- Keeps an open water pan in its place on the floor of an incubator chamber, yet lets it be lifted straight out.
- Datum: the middle of the pan, on the floor.
- The floor has two domed bosses, 20 mm across and 4 mm high, 154 mm before and behind the datum. They are the only things to locate on.
- The pan stands on the floor itself. Its walls lean out by 10° and would meet the floor in a rectangle 140 mm wide and 204 mm long; the bottom edge is rounded to 6.8 mm.
- Load: only sideways nudges from a pan of up to 13 N.
- It lies in humid air at 37 °C, is wiped with 70 % ethanol, sees 180 °C dry heat, and comes out by hand without tools.
- 1,500 a year.

Nothing here carries weight, so one bent wire is enough: a rectangle round the pan's foot, with a loop at each end that drops over a boss. It lies loose and lifts off for cleaning.

The wire is 3 mm stainless 304, electropolished, which stands the moisture, ethanol and 180 °C. It has no flat faces to trap water as a folded tray would.

Inside, the rectangle measures 144 × 208 mm. With the pan's rounded bottom edge that leaves about 2 mm all round, so the pan drops in without aiming. The loops need upright sides to bear on. The domes rise at 44° at most, so a loop that is pushed against one rides up it, and with only the wire's own 0.5 N to keep it down it gives way at about 1 N. The chamber's designer is therefore asked to put a stainless disc with upright sides in the place of each dome, 18 mm across and 4 mm high, welded to the floor all round. The weld is to be dressed to a radius of no more than the wire's own 1.5 mm, so that the wire meets the disc's side and doesn't climb the weld. The loops are 21 mm wide inside and stand 1.5 mm clear of the discs. The frame holds the pan only with these discs, not on the domes.

All bends lie in one plane, so the frame sits flat on the floor. The four corners and the necks of the loops share one radius, 6 mm to the wire's centre. The ends meet in the middle of a long side with a 0.4 mm gap; with so little load they need no weld.

CAD program (CadQuery, mm):

```python
"""Pan frame. The origin is the middle of the frame at the wire's centre, 1.5 mm above the floor."""

import cadquery as cq

BOSS_Y = (116, 424)
BOSS_D = 18  # upright discs, which the chamber needs in place of its domes
PAN_Y = sum(BOSS_Y) / 2
PAN_WIRE, PAN_FRAME_W, PAN_FRAME_L, PAN_FRAME_R, PAN_FRAME_GAP, PAN_EYE = 3, 147, 211, 6, 0.4, BOSS_D / 2 + 3

x, y, eye_y = PAN_FRAME_W / 2, PAN_FRAME_L / 2, BOSS_Y[1] - PAN_Y
r, gap_y = PAN_FRAME_R, PAN_FRAME_GAP / 2

# One bent wire, from one side of the gap round to the other
path = (
    cq.Workplane("XY")
    .moveTo(x, gap_y)
    .lineTo(x, y - r)
    .tangentArcPoint((x - r, y), relative=False)
    .lineTo(PAN_EYE + r, y)
    .tangentArcPoint((PAN_EYE, y + r), relative=False)
    .lineTo(PAN_EYE, eye_y)
    .threePointArc((0, eye_y + PAN_EYE), (-PAN_EYE, eye_y))
    .lineTo(-PAN_EYE, y + r)
    .tangentArcPoint((-PAN_EYE - r, y), relative=False)
    .lineTo(-x + r, y)
    .tangentArcPoint((-x, y - r), relative=False)
    .lineTo(-x, -y + r)
    .tangentArcPoint((-x + r, -y), relative=False)
    .lineTo(-PAN_EYE - r, -y)
    .tangentArcPoint((-PAN_EYE, -y - r), relative=False)
    .lineTo(-PAN_EYE, -eye_y)
    .threePointArc((0, -eye_y - PAN_EYE), (PAN_EYE, -eye_y))
    .lineTo(PAN_EYE, -y - r)
    .tangentArcPoint((PAN_EYE + r, -y), relative=False)
    .lineTo(x - r, -y)
    .tangentArcPoint((x, -y + r), relative=False)
    .lineTo(x, -gap_y)
    .wire()
)

result = cq.Workplane("XZ", origin=(x, gap_y, 0)).circle(PAN_WIRE / 2).sweep(path)
```
